A pair of these arms holds one of the wheels that swing down to carry a stair climber. Positions are given with the wheel stowed, from the axis of the hub tube.
- The hub tube is 36 mm in diameter and turns the arms.
- The wheel's 16 mm pin lies 173 mm ahead and 6 mm below. The wheel is 60 mm across and runs between the two arms, 34 mm apart.
- A fixed frame tube crosses above, from 76 to 136 mm ahead, with its underside 2 mm below the hub's axis.
- Step edges pass 39 mm below the hub's axis and mustn't touch the arm.
- The wheel carries 2.25 kN, shared by its two arms.
- 400 arms a year; plate is stocked in 2, 3, 6, 8 and 10 mm.

A straight arm from hub to wheel would hit the frame tube, so this one dips. Under the tube its top edge runs 4 mm below the hub's axis, 2 mm clear, and its lower edge stays 7 mm above the step line. That leaves about 27 mm of depth.

The worst section is just behind the frame tube, about 100 mm from the wheel pin. There 1.12 kN makes 113 N m. In 6 mm plate that is about 150 MPa, which S355 carries with room for one wheel taking more than its share. In 3 mm it would be 300 MPa.

The profile is laser-cut flat. Around the hub it widens to about 25 mm from the axis, for a weld all round the tube; the hole is 36.3 mm, so the tube slips in. The 16 mm pin hole is reamed after welding, in line with its partner's.

The model, in CadQuery:

```python
"""Wheel arm."""

import math
import cadquery as cq

PLATE = 6
LEAD_IN = 0.5
BEAM_H = 30
EYE_R = 14
PIN_D = 16
CROSS_MEMBER_AT = (502, 15)
SWING = (608, 2)
SWING_WHEEL = (-173, -6)
SWING_TUBE_D = 36
SWING_HUB_R = 25


def outline(*corners):
    """A closed profile through corners (x, y, radius)."""
    profile = cq.Workplane("XY")
    for i, (x, y, radius) in enumerate(corners):
        here = cq.Vector(x, y)
        back, on = ((cq.Vector(*corners[k % len(corners)][:2]) - here).normalized() for k in (i - 1, i + 1))
        half = math.acos(back.dot(on)) / 2
        reach, inset = radius / math.tan(half), radius / math.sin(half) - radius
        start = here + back * reach
        profile = profile.lineTo(start.x, start.y) if i else profile.moveTo(start.x, start.y)
        profile = profile.threePointArc(here + (back + on).normalized() * inset, here + on * reach)
    return profile.close()


def arm(wheel):
    (y, z), hub, top = wheel, SWING_HUB_R, CROSS_MEMBER_AT[1] - BEAM_H / 2 - 2 - SWING[1]
    return (
        outline((y - EYE_R, z - EYE_R, EYE_R - 1), (y + 70, top - 26, 100), (-70, top - 28, 100), (hub, -hub, hub - 1), (hub, hub, hub), (-20, hub, 25), (-72, top, 20),
                (y + 32, top, 10), (y + 12, z + EYE_R, 12), (y - EYE_R, z + EYE_R, EYE_R))
        .extrude(PLATE)
        .faces(">Z").workplane(origin=(0, 0, PLATE))
        .hole(SWING_TUBE_D + 0.3)
        .faces(">Z").workplane(origin=(*wheel, PLATE))
        .cskHole(PIN_D, PIN_D + 2 * LEAD_IN, 90)
    )


result = arm(SWING_WHEEL)
```
